- Job: lead filtered air from a dust bin to a robot's fan and house the impeller.
- Datum: fan axis (vertical), and the tops of three screw bosses at z = 0. y runs to the rear.
- Bosses for 2.9 mm screws at (-40, -3), (27, 30.5) and (27, -28).
- Impeller: 50 mm across, drawing air from below through its 26 mm eye; up to 13,000 rpm. A separate cover with the motor closes its housing at z = 11.5.
- Below lies an open chamber in the chassis, sealed by foam to this part's underside.
- A roller tunnel crosses between fan and bin: front face at y = 42.5, roof at z = 21.5, rounded front edge.
- The bin's air port is behind the tunnel, in a wall at y = 86: 56 mm wide, centred on x = -26, from z = 21.5 to 29.3.
- Ceiling at z = 33.
- Blow the exhaust toward -x. 60,000 a year.

The air has to climb over the tunnel, drop into the chamber and rise into the impeller. One ABS moulding does this as duct, chamber lid and fan housing, so there are no joints between them to leak.

The duct is a hood 60 mm wide with 1.6 mm walls. It straddles the tunnel, whose roof serves as its floor. The passage there is about 56.3 x 9.4 mm = 529 mm², close to the 26 mm eye's 531 mm², so the crossing is hardly tighter than the inlet. Its mouth is bevelled inside, and so opens to about 57 mm, a little wider than the port.

A 1.5 mm plate covers the chamber and has the eye in it. Round the impeller the wall starts 2 mm clear at the tongue and widens to 31.5 mm radius at the outlet, which is 14.5 x 10 mm.

The saddle and mouth lean 3 degrees where the mould halves shut on each other, so no slide is needed.

CAD program (CadQuery, mm):

```python
"""Scroll. Scroll, plenum cover and duct in one.

The origin is the robot's: the fan's axis stands at x = 26, y = -23, and the tops of the screw bosses at z = 16.5.
"""

import math
import cadquery as cq

DRAFT, WALL, THIN = 0.6, 2.0, 1.6
SHUT_OFF = 3  # the lean of every edge along which the halves of a mould shut on each other
THIN_CORNER = THIN / 2
CLEAR = 3.2
SMALL_BOSS = 4.6
SMALL_PILOT = 1.7
R_TOP = 145
Z_MOUNT = 16.5  # top of the bosses that carry housings, fan and roller drive
TUNNEL_Y = (21.5, 61.2)
TUNNEL_Z = 36
TUNNEL_R = 17
BAY_Y = 63
FAN_AT = (26, -23)
EYE_D = 26
SCROLL_Z, SCROLL_TOP, VOLUTE = Z_MOUNT + 1.5, 28, (27, 29.4, 31.5)  # radius at the tongue, opposite it, and at the outlet
SCROLL_SCREWS = [(25.5, 19.5), (-29, 8), (15, -29.8)]
FAN_SCREWS = [(-14, -26), (53, 7.5), (53, -51)]
DUCT_X, DUCT_Y, DUCT_TOP = 30, 9, 49


def lean(height, degrees=DRAFT):
    return height * math.tan(math.radians(degrees))


def posts(d, z0, z1, places):
    """Round bosses or core pins of diameter d at level z0 that narrow toward z1, placed from the fan's axis."""
    height = abs(z1 - z0)
    pin = cq.Solid.makeCone(d / 2, d / 2 - lean(height), height, cq.Vector(0, 0, 0), cq.Vector(0, 0, z1 - z0))
    return cq.Workplane("XY", origin=(*FAN_AT, z0)).pushPoints(places).eachpoint(lambda loc: pin.moved(loc), True)


def volute(t, z0, z1):
    """The scroll's room about the fan's axis, grown by t; it widens clockwise to an outlet toward -x.

    It narrows from level z0 to level z1.
    """
    tongue, far, outlet = VOLUTE
    slope = lean(abs(z1 - z0))
    lip, mouth, join = t - 17, -tongue - (2 if t else 6), far - outlet

    def section(x, radius):
        return (
            cq.Workplane("XZ", origin=(x, 0, 0))
            .polyline([(0, z0), (radius, z0), (radius - slope, z1), (0, z1)])
            .close()
        )

    tongue_side = section((far - tongue) / 2, (far + tongue) / 2 + t).revolve(270, (0, 0), (0, 1))
    outlet_side = section(join, outlet + t).revolve(90, (0, 0), (0, -1))
    # the straight outlet: its two walls, then its leaning end
    channel = (
        cq.Workplane("YZ", origin=(join, 0, 0))
        .polyline([(-outlet - t, z0), (lip, z0), (lip - slope, z1), (-outlet - t + slope, z1)])
        .close()
        .extrude(-R_TOP)
    )
    end = (
        cq.Workplane("XZ")
        .polyline([(mouth, z0), (join, z0), (join, z1), (mouth + slope, z1)])
        .close()
        .extrude(R_TOP)
    )
    return tongue_side.union(outlet_side).union(channel.intersect(end)).translate((*FAN_AT, 0))


def duct(t):
    """The hood from the bin's outlet over the roller tunnel; t inside it, its room."""
    y0, y1 = DUCT_Y + t, BAY_Y - 0.1 + 3 * t
    return (
        cq.Workplane("XY", origin=(0, (y0 + y1) / 2, Z_MOUNT))
        .rect(2 * (DUCT_X - t), y1 - y0)
        .extrude(DUCT_TOP - t - Z_MOUNT, taper=DRAFT)
        .faces(">Z").edges("<Y").fillet(9 - t)
        .faces("<X or >X").edges("not (<Z or >Y)").fillet(THIN_CORNER + (THIN - t) / 4)
    )


def saddle():
    """Cut from below: the saddle that straddles the roller tunnel."""
    front, top = TUNNEL_Y[0] - WALL - 0.15, TUNNEL_Z + WALL + 0.1
    back = front + lean(top - Z_MOUNT, SHUT_OFF)
    return (
        cq.Workplane("YZ", origin=(-R_TOP, 0, 0))
        .polyline([(front, Z_MOUNT), (back, top), (R_TOP, top), (R_TOP, Z_MOUNT)])
        .close()
        .extrude(2 * R_TOP)
        .edges(cq.selectors.NearestToPointSelector((0, back, top)))
        .fillet(TUNNEL_R + WALL + 0.1)
    )


def bevel():
    """Cut from below: a bevel inside the duct's mouth."""
    half = DUCT_X + 0.1
    side = [(half + 0.5 * y, BAY_Y + y) for y in (-6, 40)]
    return (
        cq.Workplane("XY", origin=(0, 0, Z_MOUNT))
        .polyline(side + [(-x, y) for x, y in side[::-1]])
        .close()
        .extrude(DUCT_TOP - THIN - Z_MOUNT, taper=SHUT_OFF)
    )


# the plate's corners; a third value rounds that corner
corners = [(-31.5, BAY_Y), (-31.5, 8, 2), (-19.5, -29, 4), (-12, -33), (-4, -57, 2), (58.5, -57, 5), (58.5, 12.5, 5), (31.5, 12.5), (31.5, BAY_Y)]
plate = cq.Workplane("XY", origin=(0, 0, Z_MOUNT)).polyline([c[:2] for c in corners]).close().extrude(DUCT_TOP)
for x, y, radius in (c for c in corners if len(c) > 2):
    plate = plate.edges(cq.selectors.NearestToPointSelector((x, y, Z_MOUNT + DUCT_TOP / 2))).fillet(radius)

scroll = (
    cq.Workplane("XY", origin=(0, 0, Z_MOUNT))
    .rect(2 * R_TOP, 2 * R_TOP)
    .extrude(SCROLL_Z - Z_MOUNT)
    .union(volute(THIN, SCROLL_Z, SCROLL_TOP))
    .union(posts(SMALL_BOSS, SCROLL_Z, SCROLL_TOP, SCROLL_SCREWS))
    .union(duct(0))
)
# the foot of every wall, but not the rim of the blank
scroll = scroll.edges(
    cq.selectors.BoxSelector((-100, -100, SCROLL_Z - 0.001), (100, 100, SCROLL_Z + 0.001))
).fillet(THIN_CORNER)
scroll = scroll.intersect(plate)

room = volute(0, SCROLL_TOP, SCROLL_Z).faces("<Z").edges().fillet(THIN_CORNER)
scroll = scroll.cut(room).cut(duct(THIN)).cut(saddle()).cut(bevel())

floor = cq.Workplane("XY", origin=(0, 0, Z_MOUNT))
scroll = (
    scroll
    .cut(floor.pushPoints([FAN_AT]).circle(EYE_D / 2).extrude(SCROLL_Z - Z_MOUNT))
    .cut(floor.pushPoints(FAN_SCREWS).circle(CLEAR / 2).extrude(SCROLL_Z - Z_MOUNT))
    .cut(posts(SMALL_PILOT, SCROLL_TOP, SCROLL_TOP - 9, SCROLL_SCREWS))
)

result = scroll
```
